- Holds a mapping lidar above the tail of a drone's electronics housing.
- Coordinates: x sideways from the middle, y rearward, z up from the deck.
- The lidar's base is 65 x 65 mm, centred on (0, 96, 36.5) and leaning back by 27°. It has four M3 threads, 5 mm deep, on 48 (across) x 36 mm. Mass 265 g, centre of mass about 55 mm above the deck.
- The 2 mm deck has M3 clearance holes at (±33, 68) and (±28.5, 110), reached from below.
- The housing's tail runs through underneath: 40 mm wide, with screw ears out to x = ±26, and 25 mm high at y = 68, falling to 20 at y = 103.
- Behind the rear holes two arm braces, 4 mm thick, lie on the deck. Their round ends, 9 mm across, are bolted down at (±30, 120), with bolt heads up to z = 5.7. From there they run 6 mm wide toward (±103, 75).
- In a frontal wall knock the aircraft stops at about 560 m/s², which makes 150 N on the lidar.
- The lidar comes off for calibration, so the deck screws are used often.
- Yearly need: 100.

The lidar sits askew over a housing that must pass beneath it, so the stand is a sloping plate on two open side frames. Sintered in PA12 it is a single piece.

The plate is 3.5 mm thick, so an M3x8 screw enters 4.5 of the 5 mm of thread. A window of 36 x 44 mm saves weight. The side frames are 3 mm thick and stand at the lidar's edges, 59 mm apart inside, which clears the tail and its ears. The front is the tall end, at about 50 mm, so an arched frame stiffens it sideways there.

The knock tips the stand with 150 × 55 = 8,250 N mm. Over the 42 mm between front and rear feet that is 196 N, or 98 N a foot. Each foot is a block of 8 x 8 x 9 mm with a melted-in M3 insert, because threads in bare nylon would wear with repeated removal.

The part in CadQuery (millimetres):

```python
"""Lidar stand. z = 0 is the deck."""

import cadquery as cq

SIDES = (1, -1)
M3_CLEAR = 3.4
INSERT_L = 4
DECK_Z = 84  # the deck's top face in the aircraft's heights, which LIDAR_AT uses too
LIDAR_S = 65
LIDAR_HOLES = [(a * 24, b * 18) for a in SIDES for b in SIDES]
LIDAR_AT, LIDAR_LEAN = (0, 96, 120.5), 27
STAND_T, STAND_SIDE = 3.5, 3
STAND_FEET = [(s * x, y) for s in SIDES for x, y in ((33, 68), (28.5, 110))]


def spot(place, *point):
    return (place * cq.Location(point)).toTuple()[0]


LIDAR_PLACE = cq.Location(LIDAR_AT, (1, 0, 0), -LIDAR_LEAN)

seat, half = cq.Location((0, 0, -DECK_Z)) * LIDAR_PLACE, LIDAR_S / 2
high, low = spot(seat, 0, -half + 1, -1)[1:], spot(seat, 0, half - 4, -1)[1:]

# the plate, drawn flat and then leaned into its seat
opening = cq.Workplane("XY").rect(36, 44).extrude(-STAND_T).edges("|Z").fillet(6)
plate = (
    cq.Workplane("XY")
    .moveTo(0, -1.5)
    .rect(LIDAR_S, LIDAR_S - 4)
    .extrude(-STAND_T)
    .edges("|Z")
    .fillet(2)
    .cut(opening)
    .cut(cq.Workplane("XY").pushPoints(LIDAR_HOLES).circle(M3_CLEAR / 2).extrude(-STAND_T))
)
stand = cq.Workplane(obj=plate.val().moved(seat))

# side frames
frame = [(high[0] + 1, 6), (low[0] - 1, 9), low, (high[0] + 1, high[1] - 1)]
side_plane = cq.Workplane("YZ", origin=(half - STAND_SIDE, 0, 0))
window = (
    side_plane.polyline(frame)
    .close()
    .offset2D(-7)
    .extrude(STAND_SIDE)
    .edges("|X")
    .fillet(1.5)
)
side = (
    cq.Workplane("YZ", origin=(half - STAND_SIDE, 0, 0))
    .polyline(frame)
    .close()
    .extrude(STAND_SIDE)
    .cut(window)
)
stand = stand.union(side).union(side.mirror("YZ"))

# arch between the frames at the high end
leg = half - 4.5
arch = (
    cq.Workplane("XZ", origin=(0, high[0] + 1, 0))
    .polyline(
        [
            (half, 6),
            (leg, 6),
            (leg, high[1] - 9),
            (0, high[1] - 6),
            (-leg, high[1] - 9),
            (-leg, 6),
            (-half, 6),
            (-half, high[1] - 2.5),
            (half, high[1] - 2.5),
        ]
    )
    .close()
    .extrude(-2.5)
    .edges("|Y")
    .edges(cq.selectors.BoxSelector((-half, 0, high[1] - 10), (half, 200, high[1] - 8)))
    .fillet(8)
)
stand = stand.union(arch)

# feet, with holes for the inserts
feet = cq.Workplane("XY").pushPoints(STAND_FEET).rect(8, 8).extrude(9)
inserts = cq.Workplane("XY").pushPoints(STAND_FEET).circle(4 / 2).extrude(INSERT_L + 2)

result = stand.union(feet).cut(inserts)
```
